A ducted fan's aluminium hub has to be driven by a hydraulic motor at 2,600 rpm, with 200 N m and peaks of 280. Between them goes this part, 40 a year. The motor's shaft is 30 mm in diameter and 56 mm long from its shoulder, with an 8 × 7 × 50 parallel key standing 3 mm proud and an M12 thread in its end. The hub's web is 24 mm thick with a 60 mm bore and six 11 mm holes on a 96 mm circle; its motor-side face lies 32 mm from the shaft's shoulder. The rotor is balanced as a whole, so hub and shaft must run true to each other. Damp air and mist pass over it.

At peak torque the key pushes with 280 / 0.015 = 18.7 kN on 3 × 42 mm of flank, about 148 MPa. An aluminium keyway would soon be hammered loose at that, so steel takes the key and spreads the torque to the hub.

The bush is turned from C45. A 60 mm pilot centres in the web, and a flange 130 mm across and 12 mm thick bears on its motor side. Six M10 threads in the flange take the hub's bolts; at 48 mm radius each has to transmit only about 1 kN. Bore and pilot are turned in one chucking, because any offset between them becomes imbalance.

The length is 58 mm, 2 mm more than the shaft, so that a washer and the M12 bolt clamp the bush against the shoulder and not against the shaft's end. The keyway is broached right through, and the part is zinc plated against the damp.

CAD program (CadQuery, mm):

```python
"""Hub bush."""

import cadquery as cq

POD_X = (60, 235)
ROTOR_X = POD_X[1] + 24
SHAFT_D = 30
BLADE_AXIS_X = ROTOR_X + 44
HUB_WEB = 24

KEY, KEYWAY = (8, 7, 50), 3.3  # DIN 6885 A
HUB_SEAT = 58
BUSH_D, BUSH_FLANGE = 60, (130, 12)


def make_hub_bush():  # steel takes the key
    r, web = BUSH_D / 2 - 0.01, BLADE_AXIS_X - HUB_WEB / 2 - ROTOR_X
    d, t = BUSH_FLANGE
    flange = cq.Workplane("XY", origin=(0, 0, web - t)).circle(d / 2).extrude(t).edges("%CIRCLE").chamfer(1)
    bush = (
        cq.Workplane("XY")
        .circle(r)
        .extrude(HUB_SEAT)
        .edges("%CIRCLE")
        .chamfer(1)
        .union(flange)
        .faces(">Z")
        .workplane(origin=(0, 0, HUB_SEAT))
        .hole(SHAFT_D)
    )
    bush = bush.faces("<Z").edges(cq.selectors.RadiusNthSelector(0)).chamfer(0.5)
    bush = bush.faces(">Z").edges(cq.selectors.RadiusNthSelector(0)).chamfer(1)

    keyway = cq.Workplane("XY").box(SHAFT_D / 2 + KEYWAY, KEY[0], HUB_SEAT, centered=(False, True, False))
    hub_bolts = cq.Workplane("XY", origin=(0, 0, web - t)).polarArray(96 / 2, 30, 360, 6).circle(10 / 2).extrude(t)
    return bush.cut(keyway).cut(hub_bolts)


result = make_hub_bush()
```
